Five loose sensor leads, 4 to 6 mm thick, run along a robot's forearm to a head on its tool, and people work beside it. They need a soft cover that holds them to the underside of the 75 mm tube. The tube is straight from 107 to 338 mm from the elbow's axis. The leads come off with the head, so the cover must open without unplugging them, and they must be able to slide a little as the wrist moves. We need 4,000 a year.

A closed hose would have to be threaded over plugs, so the cover is a flat piece of foam wrapped round tube and leads together, with its seam open at the bottom. Cable ties round the outside hold it shut, and cutting them opens it.

The foam is 5 mm thick, enough to pad the leads against a hand. In section it follows the upper side of the tube, then narrows along straight flanks to a lobe of 22 mm inside radius, centred 38 mm under the tube's axis. That leaves 22.5 mm under the tube, where the leads lie side by side with room to slide.

It is 220 mm long and fits on the straight of the tube. The blank is a plain rectangle of about 220 x 285 mm, cut from sheet without a mould.

The model, in OpenSCAD:

```openscad
// Sleeve. Origin: on the tube's axis, 112 mm from the elbow's axis; z runs along the tube toward the wrist, y up.

$fn = 192;

FORE_D = 75;
SLEEVE_L = 220;
SLEEVE_T = 5;
SLEEVE_LOBE = 22;
SLEEVE_SAG = 38;
SLEEVE_SEAM = 0.6;

// Round the forearm and the cables that hang under it.
module sleeve_outline(grow) {
    hull() {
        circle(r = FORE_D / 2 + grow);
        translate([0, -SLEEVE_SAG])
            circle(r = SLEEVE_LOBE + grow);
    }
}

module sleeve() {
    linear_extrude(height = SLEEVE_L)
        difference() {
            sleeve_outline(SLEEVE_T);
            sleeve_outline(0);
            translate([0, -SLEEVE_SAG - SLEEVE_LOBE])
                square([SLEEVE_SEAM, 3 * SLEEVE_T], center = true);
        }
}

sleeve();
```
